The little finger of a robot hand grips with bare aluminium unless something soft covers its flat. That flat is 8.8 mm wide and 7.7 mm long.

What the pad must do:
- Press on objects with 10 N, without slipping on smooth ones.
- Stay on under sideways rubbing, with no edge standing over the flat that could catch and peel.
- Add little to the finger's thickness.
- Stand skin grease and light oil.
- Be cheap to replace when worn.
- 200 a year.

Grease and oil rule out natural rubber, so the pad is nitrile. At 200 a year it is laser-cut from 1 mm sheet, which needs no die and makes a worn pad easy to replace.

It measures 7.2 × 6.9 mm. That leaves 0.8 mm of the flat free at each side and 0.8 mm in all over its length, so the edge sits inside the metal and doesn't catch. The corners have a 2 mm radius, because a sharp corner is where a bonded pad starts to peel.

At 10 N the mean pressure is about 10 / 46 = 0.2 MPa. A thin sheet bonded over its whole back takes that with little squeeze, and 1 mm is enough to settle round small unevenness.

CAD program (FreeCAD, mm):

```python
"""Little tip pad."""

import math

import FreeCAD as App
import Part
from FreeCAD import Vector

HALF = 4.4
FACE = [(4.2, 21.6), (6, 13.4)]
PAD = 1

w, length = 2 * HALF - 1.6, round(math.dist(FACE[0], FACE[1]) - 1.5, 1)

part = Part.makeBox(w, length, PAD, Vector(-w / 2, 0, 0))
corners = [e for e in part.Edges if e.BoundBox.ZLength > PAD / 2]
result = part.makeFillet(2, corners)

Part.show(result)
```
